This shell closes a small quadcopter's hull from below and houses its 35 g battery through hard landings. From the craft's centre at ground level, nose toward −y, the hull ends at z 20 with half widths of 14.5 mm at y −49.5, 21.5 at −15 and 22 at 40, lobes of 22 mm radius round (±13.5, 8.5), and bosses for 1.7 mm screws at (±9, −45.5) and (±19.6, 32); the pack, 31 x 54 x 17.8 mm with a 1.4 x 1.5 mm step along its right lower edge, enters from the tail to y −10, underside z 10.7. Its connector's mate, 11 x 5 mm, hangs in the hull at x 0, z 22.9, from y −14.6 to −10. A thumb-worked latch, 7.4 x 3.8 mm, with a bolt 3.4 mm wide toward the pack and a thumb tab, 5 x 5.4 mm, down through the floor from x 22 to 27, slides 2 mm along x at y 11.5 between x 17 and 30.5, cheeks at x ±12.2 hold 3 mm camera pins at y −60.5, z 24.5 in slots open below, the camera's tail stops at y −47.4, z 20.3, drivers must reach (±9.6, −19) and (±19.2, 25.6), and 60,000 are needed yearly.

Pack, latch and camera all need support from below, so one ABS moulding with 1.2 mm walls does it all.

A shallow pan at z 16.2 closes the hull, and a belly under the pack goes down to z 9.5. Rails to z 24 guide the pack. Three ribs a side centre it within 0.1 mm, so its connector meets its mate. A ledge fits the pack's step and refuses it upside down. The bay's mouth has a sloped floor as a lead-in.

Beside the bay, guides, a spring abutment and a slot for the thumb take the latch. Two keels run forward under the cheeks, with prongs that close the slots under the camera pins. A small rib stops the camera's tail.

The four screw heads sink into wells, and 3.7 mm holes let a driver through. Inside corners of the long walls have a 0.6 mm radius against cracking. The rear face leans 3.5°, so the mould shuts off round the bay's mouth.

The part in build123d (millimetres):

```python
"""Lower shell."""

import functools
import math
from build123d import *

ROTOR_X = 78                    # the rotors stand on a square of 156
DRAFT = 0.6
SHUT_OFF = 3.5                  # the lean of an edge at which one half of a mould shuts on the other
SEAM_Z = 20
DECK_Z = 30
WALL = 1.2
SHELL = 1.1
INSIDE_R = 0.6                  # in the corners where the shell's own walls meet
PLAY = 0.1                      # a side, where moulded faces slide or are pushed together
CLEAR_D = 1.9
HEAD_ROOM_D = 3.7
WELL_D = HEAD_ROOM_D + 2        # a post that sinks a screw's head
HULL = [(12.9, 12.7, -56), (15.8, 13.8, -44), (19.5, 16.5, -28), (21.5, 20, -15), (25, 24, -6), (28, 27, 5), (28, 27, 22), (22, 21.2, 40), (20.4, 20.2, 61)]
LOBE_X = 13.5
LOBE_Y = 8.5
LOBE_R = 22
TAIL_Y = 66
CHEEK_IN, CHEEK_OUT = 11.5, 12.9
CANOPY_SCREWS = [(x * s, y) for x, y in ((9.6, -19), (19.2, 25.6)) for s in (1, -1)]
PIVOT_Y, PIVOT_Z, TILT = -60.5, 24.5, 30
CAM_W = 21.6
PIN_D = 3
CAM_TAIL_T = 1.4
CAM_TAIL_END = -13.5
CAM_TAIL_TOP = DECK_Z - WALL - PIVOT_Z
PAN_Z, PAN_LEAN, PAN_FRONT_Y, PAN_REAR_Y = 16.2, 2.2, -49.5, 42
BAY_W, BAY_Z, BAY_FRONT_Y, RAIL_Z = 31.4, 10.7, -10.2, 24
GUIDE_YS, GUIDE_L = (-2, 21, 36), 8     # ribs that centre the pack
KEY_W, KEY_H, LEAD_IN = 1.4, 1.5, 0.8   # a step along the pack's right lower edge lets it in one way up only
SHELL_SCREWS = [(x * s, y) for x, y in ((9, -45.5), (19.6, 32)) for s in (1, -1)]
KEEL_X, KEEL_END_Y = (11.6, 13.3), -34
KEEL = [(PIVOT_Y - 2.2, SEAM_Z), (PIVOT_Y - 2.2, 18.2), (-52, 15.2), (-43, 15.2), (KEEL_END_Y, PAN_Z + 0.2), (KEEL_END_Y, SEAM_Z)]
LATCH_Y = 11.5
LATCH_W = 7.4
LATCH_H = 3.8
LATCH_TRAVEL = 2
BOLT_W = 3.4
LATCH_X = 17
LATCH_ABUT_X = 30.5
THUMB_X = 22
THUMB_L = 5
THUMB_W = 5.4
PACK_W = 31
PACK_SEAM = 12.2
PLUG_H = 5
PLUG_Z = BAY_Z + PACK_SEAM


def leaning(height):
    """How far a shut-off's edge leans over that height."""
    return height * math.tan(math.radians(SHUT_OFF))


def mirrored(half):
    """A closed outline from its half at x >= 0."""
    return [*half, *((-x, y) for x, y in reversed(half) if x)]


def flipped(points):
    return [(-x, y) for x, y in points]


def outline(points, radius=0):
    corners = [b for a, b, c in zip([points[-1], *points], points, [*points[1:], points[0]])
               if abs((b[0] - a[0]) * (c[1] - b[1]) - (b[1] - a[1]) * (c[0] - b[0])) > 1e-9]
    area = sum(a[0] * b[1] - a[1] * b[0] for a, b in zip(corners, [*corners[1:], corners[0]]))
    with BuildSketch() as sketch:
        Polygon(*(corners if area > 0 else corners[::-1]), align=None)
        if radius:
            fillet(sketch.vertices(), radius)
    return sketch.sketch


def rectangle(x0, x1, y0, y1, radius=0):
    return outline([(x0, y0), (x1, y0), (x1, y1), (x0, y1)], radius)


def pad(sketch, z0, z1, draft=DRAFT, mode=Mode.ADD):
    """Extrudes a sketch from z0 to z1, up or down, narrowing by the draft."""
    start = Plane((0, 0, z0), x_dir=(1, 0, 0), z_dir=(0, 0, 1)) * sketch
    faces = start.faces() if z1 > z0 else [-face for face in start.faces()]
    return extrude(faces, amount=abs(z1 - z0), dir=(0, 0, 1 if z1 > z0 else -1), taper=draft, mode=mode)


def tub(sketch, z0, z1, radius):
    """A pad whose far edges are rounded: the skin of a case, or its room."""
    with BuildPart() as block:
        pad(sketch, z0, z1)
        fillet(block.faces().sort_by(Axis.Z)[-1 if z1 > z0 else 0].edges(), radius)
    return block.part


def posts(places, d, z0, z1, draft=DRAFT, mode=Mode.ADD):
    """Round bosses or holes, d across at z0 and narrowing toward z1."""
    small = d - 2 * abs(z1 - z0) * math.tan(math.radians(draft))
    low, high = (d, small) if z1 > z0 else (small, d)
    with Locations(*[(x, y, (z0 + z1) / 2) for x, y in places]):
        if draft:
            Cone(low / 2, high / 2, abs(z1 - z0), mode=mode)
        else:
            Cylinder(d / 2, abs(z1 - z0), mode=mode)


def bores(places, d, z0, z1, draft=0):
    posts(places, d, z0, z1, draft, Mode.SUBTRACT)


def turned(profile, at=(0, 0), mode=Mode.ADD):
    """Revolves a sketch in (radius, z) about an upright axis."""
    return revolve(Pos(*at) * (Plane.XZ * profile), Axis((*at, 0), (0, 0, 1)), mode=mode)


def along_x(sketch, x0, x1, mode=Mode.ADD):
    """Extrudes a sketch in (y, z)."""
    return extrude(Plane.YZ.offset(x0) * sketch, amount=x1 - x0, dir=(1, 0, 0), mode=mode)


def along_y(sketch, y0, y1, mode=Mode.ADD):
    """Extrudes a sketch in (x, z)."""
    return extrude(Plane.XZ.offset(-y0) * sketch, amount=y1 - y0, dir=(0, 1, 0), mode=mode)


PAN_FLOOR_Z = PAN_Z + WALL
CAMERA_PLACE = Location((0, PIVOT_Y, PIVOT_Z), (90 - TILT, 0, 0))


def hull_half_width(y):
    (x0, _, y0), (x1, _, y1) = next(pair for pair in zip(HULL, HULL[1:]) if pair[1][2] >= y)
    return x0 + (x1 - x0) * (y - y0) / (y1 - y0)


def key_step(wall, floor, face, top):
    """A step along a right lower edge, in (x, z), rounded where it runs out into floor and wall."""
    lean, wall, floor = KEY_H * math.tan(math.radians(DRAFT)), wall - 0.02, floor - 0.02
    corners = [(0, floor), (face, floor), (face - lean, top), (wall, top), (wall - lean, top + KEY_H)]
    with BuildSketch() as section:
        add(outline([*corners, (-BAY_W, top + KEY_H), (-BAY_W, floor - 2), (0, floor - 2)]))
        fillet([section.vertices().sort_by_distance((*corner, 0))[0] for corner in corners[1:4]], INSIDE_R)
    return section.sketch


def behind_pan(inset=0):
    """All that lies behind the pan's rear face, which leans because the bay's mouth is in it."""
    rear, high = PAN_REAR_Y - inset, SEAM_Z
    with BuildPart() as block:
        along_x(outline([(rear - leaning(high), SEAM_Z - high), (TAIL_Y, SEAM_Z - high), (TAIL_Y, SEAM_Z + high), (rear + leaning(high), SEAM_Z + high)]), -ROTOR_X, ROTOR_X)
    return block.part


@functools.cache
def pan_dish(inset=0):
    """The shallow pan that closes the hull."""
    side, floor = inset * 1.15, PAN_Z + inset
    lean = PAN_LEAN * (SEAM_Z - floor) / (SEAM_Z - PAN_Z)
    ys = [PAN_FRONT_Y, *(row[2] for row in HULL if PAN_FRONT_Y < row[2] < PAN_REAR_Y - 3), PAN_REAR_Y]
    ends = lambda by: [by, *[0] * (len(ys) - 2), -by]
    plan = lambda by, short: outline(mirrored([(hull_half_width(y) - 0.07 - by, y + d) for y, d in zip(ys, ends(short))]))
    with BuildPart() as dish:
        loft([Plane.XY.offset(SEAM_Z) * plan(side, inset), Plane.XY.offset(floor) * plan(side + lean, inset + 0.1)], ruled=True)
        for x in (LOBE_X, -LOBE_X):
            rim = LOBE_R - 0.07 - side
            turned(outline([(0, SEAM_Z), (rim, SEAM_Z), (rim - lean, floor), (0, floor)]), (x, LOBE_Y))
        add(behind_pan(inset), mode=Mode.SUBTRACT)
    return dish.part


@functools.cache
def pan_body(inset=0):
    """The pan with the battery's belly under it."""
    half, radius, floor = BAY_W / 2 + WALL - inset + 0.06, WALL + INSIDE_R - inset, PAN_Z + inset
    with BuildPart() as pan:
        add(pan_dish(inset))
        add(tub(rectangle(-half, half, BAY_FRONT_Y - WALL + inset - 0.06, PAN_REAR_Y + 3, radius + 0.2), floor, BAY_Z - WALL + inset, radius))
        add(behind_pan(inset), mode=Mode.SUBTRACT)
        root = [edge for edge in pan.edges().filter_by_position(Axis.Z, floor - 0.01, floor + 0.01) if abs(edge.center().X) < half + 0.01 and BAY_FRONT_Y - 2 * WALL < edge.center().Y < PAN_REAR_Y - 3]
        fillet(root, INSIDE_R)
    return pan.part


@functools.cache
def bay_room():
    """The bay, with the ledge that keys the pack and a lead-in to its floor."""
    half, mouth, ledge_z = BAY_W / 2 + 0.13, PAN_REAR_Y - leaning(SEAM_Z - BAY_Z), BAY_Z + KEY_H - 2 * PLAY
    with BuildPart() as ledge:
        along_y(key_step((RAIL_Z + 0.5 - ledge_z) * math.tan(math.radians(DRAFT)) - half, BAY_Z, KEY_W - PACK_W / 2 - 2 * PLAY, ledge_z), BAY_FRONT_Y - 1, PAN_REAR_Y)
        pad(rectangle(-BAY_W, 0, BAY_FRONT_Y - 2, mouth - 1.7), BAY_Z - 1, SEAM_Z, mode=Mode.INTERSECT)
    with BuildPart() as room:
        add(tub(rectangle(-half, half, BAY_FRONT_Y - 0.13, PAN_REAR_Y + 3, INSIDE_R + 0.2), RAIL_Z + 0.5, BAY_Z, INSIDE_R))
        add(ledge.part, mode=Mode.SUBTRACT)
        along_x(outline([(mouth - 1.5, BAY_Z), (mouth + 0.5, BAY_Z), (mouth + 0.5, BAY_Z - LEAD_IN - 0.15)]), INSIDE_R + 0.1 - BAY_W / 2, BAY_W / 2 - INSIDE_R - 0.1)
    return room.part


rail, prong_x = BAY_W / 2 + WALL + 0.1, (CHEEK_IN + 0.2, CHEEK_OUT - 0.05)
with BuildPart() as keel:
    pad(rectangle(*KEEL_X, KEEL[0][0], KEEL_END_Y), SEAM_Z, KEEL[2][1])
    along_x(outline(KEEL), 0, CAM_W, Mode.INTERSECT)
with BuildPart() as rails:                                            # the bay's rails and front wall
    pad(rectangle(-rail, rail, BAY_FRONT_Y - WALL - 0.1, PAN_REAR_Y - 0.25), PAN_Z + WALL / 2, RAIL_Z)
    fillet(rails.edges().filter_by(lambda edge: edge.bounding_box().size.Z > 1).sort_by(Axis.Y)[:2], WALL + INSIDE_R + 0.2)
with BuildPart() as room:
    add(pan_dish(WALL))
    add(rails.part, mode=Mode.SUBTRACT)
    fillet(room.faces().sort_by(Axis.Z)[0].edges(), INSIDE_R)
with BuildPart() as shell:
    add(pan_body())
    add([keel.part, keel.part.mirror(Plane.YZ), rails.part])
    add(room.part, mode=Mode.SUBTRACT)
    pad(rectangle(-rail + 1.3, rail - 1.3, BAY_FRONT_Y - 3, BAY_FRONT_Y + 1), RAIL_Z + 0.5, PLUG_Z - PLUG_H / 2, mode=Mode.SUBTRACT)
    # wells for the four screws
    posts(SHELL_SCREWS, WELL_D + 0.2, PAN_Z + WALL / 2, SEAM_Z)
    add(bay_room(), mode=Mode.SUBTRACT)
    bores(SHELL_SCREWS, HEAD_ROOM_D, PAN_Z, SEAM_Z - WALL, DRAFT)
    bores(SHELL_SCREWS, CLEAR_D, SEAM_Z - WALL, SEAM_Z)
    # ribs that centre the pack within 0.1
    face, back = PACK_W / 2 + PLAY - PACK_SEAM * math.tan(math.radians(DRAFT)), BAY_W / 2 + WALL / 2
    for y in GUIDE_YS:
        rib = [(back, y - GUIDE_L / 2), (face, y - 1), (face, y + 1), (back, y + GUIDE_L / 2)]
        for plan in (rib, flipped(rib)):
            pad(outline(plan), BAY_Z, RAIL_Z - 0.3)
    # a driver reaches the canopy's screws through these holes
    bores(CANOPY_SCREWS, HEAD_ROOM_D, PAN_Z - INSIDE_R, PAN_FLOOR_Z + INSIDE_R)
    # the keels run on inside as ribs; prongs on them close the slots of the camera's pins
    for s in (1, -1):
        with BuildPart():
            pad(rectangle(s * KEEL_X[0], s * (KEEL_X[0] + WALL), PAN_FRONT_Y + WALL / 2, KEEL_END_Y), PAN_Z + WALL / 2, SEAM_Z)
            add(pan_body(WALL / 2), mode=Mode.INTERSECT)
        pad(rectangle(s * prong_x[0], s * prong_x[1], PIVOT_Y - PIN_D / 2 + 0.05, PIVOT_Y + PIN_D / 2 - 0.05), SEAM_Z, PIVOT_Z - PIN_D / 2 - PLAY)
    # the camera's stop at full tilt
    _, stop_y, stop_z = (CAMERA_PLACE * Pos(0, CAM_TAIL_TOP - CAM_TAIL_T, CAM_TAIL_END)).position
    pad(rectangle(-0.7, 0.7, PAN_FRONT_Y + 0.7, stop_y + 1.5), PAN_FLOOR_Z, stop_z)
    # the latch's guides, abutment, gate and slot
    guide = LATCH_W / 2 + 0.15
    pad(rectangle(rail - 0.5, LATCH_ABUT_X + WALL, LATCH_Y - guide - SHELL, LATCH_Y + guide + SHELL), PAN_FLOOR_Z, PAN_FLOOR_Z + LATCH_H)
    pad(rectangle(LATCH_X - 0.04, LATCH_ABUT_X + 0.07, LATCH_Y - guide - 0.07, LATCH_Y + guide + 0.07), RAIL_Z + 0.1, PAN_FLOOR_Z, mode=Mode.SUBTRACT)
    pad(rectangle(BAY_W / 2 - 1, LATCH_X + 1, LATCH_Y - BOLT_W / 2 - 0.25, LATCH_Y + BOLT_W / 2 + 0.25), RAIL_Z + 0.1, PAN_FLOOR_Z, mode=Mode.SUBTRACT)
    pad(rectangle(THUMB_X - 0.3, THUMB_X + THUMB_L + LATCH_TRAVEL, LATCH_Y - THUMB_W / 2 - 0.2, LATCH_Y + THUMB_W / 2 + 0.2), PAN_FLOOR_Z, PAN_Z, 0, Mode.SUBTRACT)

result = shell.part
```
